Two upright cheeks carry a rover's arm on its turntable, one each side. Datum: the shoulder axis; x forward, y up, in mm.

1. Shoulder hub: 34.04 mm journal, 3 mm long, pressed in at (0, 0).
2. Turntable: a ledge at y = −53 from x = −62 to 8, with M5 threads in its side at y = −47, x = −51, −27 and −3.
3. Lifting actuator: its M6 pin is at (−113, 62). It pulls the pin forward and up with 1500 N, shared by both cheeks.
4. Cross spacers with M4 threads: (−78, −1) and (−36, 0).
5. A cable clip on one cheek needs an M3 thread at (−45.5, −15.8).
6. The arm's plates swing past, 5 mm outside the cheek's inner face.
7. The arm tips the pair with 80 N m. Outdoors; four cheeks a year.

The arm swings past only 5 mm from the inner face, so the cheek has to be flat and thin. I laser-cut it from 3 mm 6061-T6, which leaves 2 mm of air, and bore the 34 mm hub seat afterwards for a true press fit.

The outline follows the forces: a 70 mm foot on the ledge, a rounded head at the shoulder, and a broad arm up and back to the actuator's pin. Each cheek takes 750 N there. The arm's narrowest section is about 53 mm deep and 51 mm from the pin, so it sees at most 38 N m, or about 27 MPa.

At the foot each cheek carries 40 N m. The outer screws are 48 mm apart, so each takes 833 N, or 56 MPa on the hole's edge.

Both cheeks are cut alike, clip hole included, so either fits either side. The radii round only the outline's corners. The cut edges themselves are drawn sharp and would chafe the cables that pass, so they must be chamfered 0.3 mm on both faces, all round, before the cheek is fitted.

The part in CadQuery (millimetres):

```python
"""Turret cheek."""

import math

import cadquery as cq

CLEAR = {2: 2.4, 3: 3.4, 4: 4.5, 5: 5.5, 6: 6.6, 8: 8.4}
TABLE_Z = 487
TABLE_LEDGE = 6
TABLE_T = 18
CHEEK_SCREW_X = (-24, 0, 24)
SHOULDER_AHEAD, SHOULDER_Z = 27, 546
PLATE_T = 3
CHEEK_PIN, CHEEK_SPACERS = (-113, 62), [(-78, -1), (-36, 0)]
CHEEK_CLIP, CHEEK_CLIP_LEAN = (-60, -9), 25
CONDUIT_CLIP_SCREW = 16


def outline(points, radius=0.0):
    """A polygon; a third number at a corner, or else radius, rounds it."""
    corners = [p[:2] for p in points]
    shape = cq.Sketch().polygon(corners + corners[:1])
    for p in points:
        if r := p[2] if len(p) > 2 else radius:
            corner = cq.selectors.NearestToPointSelector((p[0], p[1], 0))
            shape = shape.vertices(corner).fillet(r).reset()
    return shape


CHEEK_SCREW_HEIGHT = (TABLE_LEDGE + TABLE_T) / 2


def side_plate(points, patterns):
    plate = cq.Workplane("XY", origin=(0, 0, -PLATE_T / 2)).placeSketch(outline(points)).extrude(PLATE_T)
    for centres, d in patterns:
        plate = plate.faces(">Z").workplane(origin=(0, 0, 0)).pushPoints(centres).hole(d)
    return plate


HUB_SEAT = 34
CHEEK_FOOT = TABLE_Z + TABLE_LEDGE - SHOULDER_Z
CHEEK_SCREWS = [(x - SHOULDER_AHEAD, TABLE_Z + CHEEK_SCREW_HEIGHT - SHOULDER_Z) for x in CHEEK_SCREW_X]
CLIP_SEAT = (
    CHEEK_CLIP[0] + CONDUIT_CLIP_SCREW * math.cos(math.radians(CHEEK_CLIP_LEAN)),
    CHEEK_CLIP[1] - CONDUIT_CLIP_SCREW * math.sin(math.radians(CHEEK_CLIP_LEAN)),
)

shape = [(8, CHEEK_FOOT), (8, -30, 6), (25, -14, 12), (25, 22, 15), (6, 36, 8), (-56, 42, 8), (-126, 92, 11), (-132, 55, 18), (-84, -8, 30), (-62, -40, 10), (-62, CHEEK_FOOT)]

result = side_plate(shape, [([(0, 0)], HUB_SEAT), ([CHEEK_PIN], CLEAR[6]), (CHEEK_SPACERS, CLEAR[4]), (CHEEK_SCREWS, CLEAR[5]), ([CLIP_SEAT], 3)])
```
